On each side of a track cart's rear end, this arm swings 90° by hand, from folded along the wall to straight out over a rail, and carries two rollers. From its pivot as datum, an 8 mm kingpin runs through a fork with a 16.2 mm gap, whose back lies 16.2 mm away and must stop the arm at both ends; a 5 mm locking pin drops in 11 mm from the pivot, toward that back. A rail roller (15 mm bore, 32 mm long) is centred at 58 mm and lifts with 160 N; a smaller roller hangs at 107 mm, 35 mm below, on an M6 screw and a 12 mm wide spacer, and is pulled outward with 100 N; 20 arms are needed a year, for left and right, outdoors.

The pivot end must be flat, to fill the fork and stop against its back, while the rollers need a round journal. I mill the knuckle from 6061 flat bar and then turn the journal on the same piece.

The knuckle is 16 mm thick. One side and the heel lie 16 mm from the pivot and meet the fork's back, folded and out, with 0.2 mm of play. A quarter round between them lets it swing. Two 5.1 mm holes, a quarter turn apart, take the lock.

Both rollers' loads bend the arm the same way. Through the kingpin and lock holes, 160 × 58 + 100 × 35 = 12,780 N·mm on 11.9 × 16 mm gives 25 MPa.

The 14.97 mm journal starts at 42 mm, with a groove at 74.3 mm for the rail roller's ring. The tip has flats 12 mm apart to seat the spacer, and a through M6 thread. The piece is the same above and below, so it serves either side, turned over.

CAD program (CadQuery, mm):

```python
"""Truck axle. The same piece serves both sides, turned over.

Drawn on end: the pivot is the origin, the arm runs along Z, and the kingpin, upright on the cart, lies along Y.
"""

import math
import cadquery as cq

SIDES = (-1, 1)  # near, far
RAIL_ROLLER, GAUGE_ROLLER, FIELD_ROLLER = (40, 30, 15, 20), (40, 10, 8, 12), (22, 6, 6, 10)  # across, width, bore, core
RAIL_ROOM = 76
CORE_OUT, ROLLER_PLAY = 1, 0.3
KNUCKLE_W = 18
KNUCKLE_T = 16
KNUCKLE_R = 16
KNUCKLE_FLAT = 12
KNUCKLE_TAPER = 10
TRUCK_TIP, TRUCK_FLATS, TRUCK_RING, TRUCK_GROOVE_W = 10, 12, (14.3, 18.7, 1), 1.1  # DIN 471 15 x 1
LOCK_R = 11
LOCK_PIN = 5

RAIL_ROLLER_AT, FIELD_ROLLER_AT = (GAUGE_ROLLER[0] + RAIL_ROOM) / 2, (GAUGE_ROLLER[0] + FIELD_ROLLER[0]) / 2 + RAIL_ROOM
RAIL_CORE_L = RAIL_ROLLER[1] + 2 * CORE_OUT
KNUCKLE_END, TRUCK_AXLE_END = RAIL_ROLLER_AT - RAIL_CORE_L / 2, FIELD_ROLLER_AT + TRUCK_TIP
TRUCK_GROOVE = KNUCKLE_END + RAIL_CORE_L + ROLLER_PLAY
KINGPIN_D = GAUGE_ROLLER[2]


def knuckle(end):
    """Its side meets the fork's back when the truck is folded, and its square heel when it is out."""
    half, r = KNUCKLE_W / 2, KNUCKLE_R
    mid = r * math.sqrt(0.5)
    taper_end = KNUCKLE_FLAT + KNUCKLE_TAPER
    return (
        cq.Workplane("XZ")
        .moveTo(0, -r)
        .threePointArc((mid, -mid), (r, 0))
        .lineTo(r, KNUCKLE_FLAT)
        .lineTo(half, taper_end)
        .lineTo(half, end)
        .lineTo(-half, end)
        .lineTo(-half, -r)
        .close()
        .extrude(KNUCKLE_T / 2, both=True)
        .edges(cq.selectors.BoxSelector((half - 1, -1, KNUCKLE_FLAT - 1), (r + 1, 1, taper_end + 1)))
        .fillet(8)
    )


shaft = (
    cq.Workplane("XY", origin=(0, 0, KNUCKLE_END))
    .circle((RAIL_ROLLER[2] - 0.03) / 2)
    .extrude(TRUCK_AXLE_END - KNUCKLE_END)
    .faces(">Z")
    .edges()
    .chamfer(0.8)
)

groove = (
    cq.Workplane("XY", origin=(0, 0, TRUCK_GROOVE))
    .circle(KNUCKLE_W / 2)
    .circle(TRUCK_RING[0] / 2)
    .extrude(TRUCK_GROOVE_W)
)

# seats for the field roller's spacer
seats = (
    cq.Workplane("YZ")
    .pushPoints([(s * (TRUCK_FLATS / 2 + KNUCKLE_T) / 2, FIELD_ROLLER_AT) for s in SIDES])
    .rect(KNUCKLE_T - TRUCK_FLATS / 2, 2 * TRUCK_TIP)
    .extrude(KNUCKLE_W, both=True)
)

kingpin_hole = cq.Workplane("XZ").circle(KINGPIN_D / 2).extrude(KNUCKLE_T, both=True)
lock_holes = (
    cq.Workplane("XZ")
    .pushPoints([(LOCK_R, 0), (0, -LOCK_R)])
    .circle((LOCK_PIN + 0.1) / 2)
    .extrude(KNUCKLE_T, both=True)
)
field_roller_hole = (
    cq.Workplane("XZ")
    .center(0, FIELD_ROLLER_AT)
    .circle(FIELD_ROLLER[2] / 2)
    .extrude(KNUCKLE_T, both=True)
)

result = (
    knuckle(KNUCKLE_END)
    .union(shaft)
    .cut(groove)
    .cut(seats)
    .cut(kingpin_hole)
    .cut(lock_holes)
    .cut(field_roller_hole)
)
```
